The front bearing of a small motor must not move when the shaft is pushed inward with 49 N. We need the piece that holds its outer ring from behind, 20,000 a year.

Take the bearing's rear face as datum, rearward positive. The outer ring is 22 mm across; its seal starts at 19 mm and must not be touched. The ring stands 0.2 mm proud of the casting round it.

Three M2.5 screws come from the front through plain holes in that casting, on a 31 mm circle at 90°, 210° and 330°. They end 2.4 mm behind the datum, and nobody can reach a nut there. The potted winding begins 2.7 mm behind the datum out to a radius of 17.2 mm, then slopes forward to 1.2 mm at 22.5 mm. A shaft with an 11 mm collar passes through. The space is dry and warm.

A flat ring does the job, so it is blanked from 2 mm DC01 sheet, then drilled, tapped and zinc plated. Steel rather than aluminium, because the threads are short: 2 mm at 0.45 mm pitch gives 4.4 turns of M2.5. Tapping the plate itself does away with nuts behind it.

The 19 mm bore stops where the seal begins, so the plate overlaps the outer ring by 1.5 mm all round. It also passes the shaft's collar.

The outside is 37 mm, which leaves 1.75 mm of metal beyond each thread. At that radius the winding's resin is about 2.3 mm behind the bearing, so a 2 mm plate clears it by 0.3 mm. A thicker or wider ring would soon touch. Both faces are plain, so it can go in either way round.

CAD program (CadQuery, mm):

```python
"""Bearing retainer."""

import cadquery as cq

M2_5 = 2.5
RETAINER_PCD, RETAINER_ANGLE = 31, 90
RETAINER_D, RETAINER_BORE, RETAINER_T = 37, 19, 2

result = (
    cq.Workplane("XY")
    .circle(RETAINER_D / 2)
    .circle(RETAINER_BORE / 2)
    .polarArray(RETAINER_PCD / 2, RETAINER_ANGLE, 360, 3)
    .circle(M2_5 / 2)
    .extrude(RETAINER_T)
)
```
